The deck frame of a 300 kg lifting AGV has two long square tubes, 30 mm high, whose inner faces are 340 mm apart. Three members join them, 260 mm from one another, and carry a 5 mm deck sheet level with the tubes' tops. A battery with its strap, 198 mm long in that direction, is lifted out between two of them. A badly placed shelf could set its full 300 kg on the middle of one member. The frame is welded and painted, and 600 members are needed a year.

Carrying the sheet level with its neighbours suggests the same 30 mm height, and a closed tube welds to them all round with plain square ends. I take 30 × 30 × 2 mm in S235, sawn to 340 mm.

With the whole load on the middle of one member, and its ends taken as free to turn, the moment is 2,943 N × 340 / 4 = 250 N m. Less the vent hole in its lower wall, the tube has about 1,700 mm³, so it sees 147 MPa of its 235. The welded ends lower that further.

At 260 mm spacing, 230 mm stays open between two tubes, enough for the battery's 198. A 4 mm hole in the lower wall lets hot air out while the second end is welded.

The part in FreeCAD (millimetres):

```python
"""Cross tube."""

import FreeCAD as App
import Part
from FreeCAD import Vector

Z = Vector(0, 0, 1)
TUBE, TUBE_WALL, TUBE_R, VENT = 30, 2, 3, 4
CAM_Y = 185


def rod(d, length, at=Vector(0, 0, 0), way=Z):
    """A round bar from a point, as a tool for holes."""
    return Part.makeCylinder(d / 2, length, at, way)


CROSS_TUBE_L = 2 * CAM_Y - TUBE


def rounded_bar(size, r, length):
    """A square bar along X, centred on the origin, with its long edges rounded."""
    bar = Part.makeBox(length, size, size, Vector(-length / 2, -size / 2, -size / 2))
    long_edges = [e for e in bar.Edges if e.BoundBox.XLength > length / 2]
    return bar.makeFillet(r, long_edges)


length = CROSS_TUBE_L

tube = rounded_bar(TUBE, TUBE_R, length)
tube = tube.cut(rounded_bar(TUBE - 2 * TUBE_WALL, TUBE_R - TUBE_WALL, length))
tube = tube.cut(rod(VENT, TUBE, way=-Z))  # vent for welding

result = tube
Part.show(result)
```
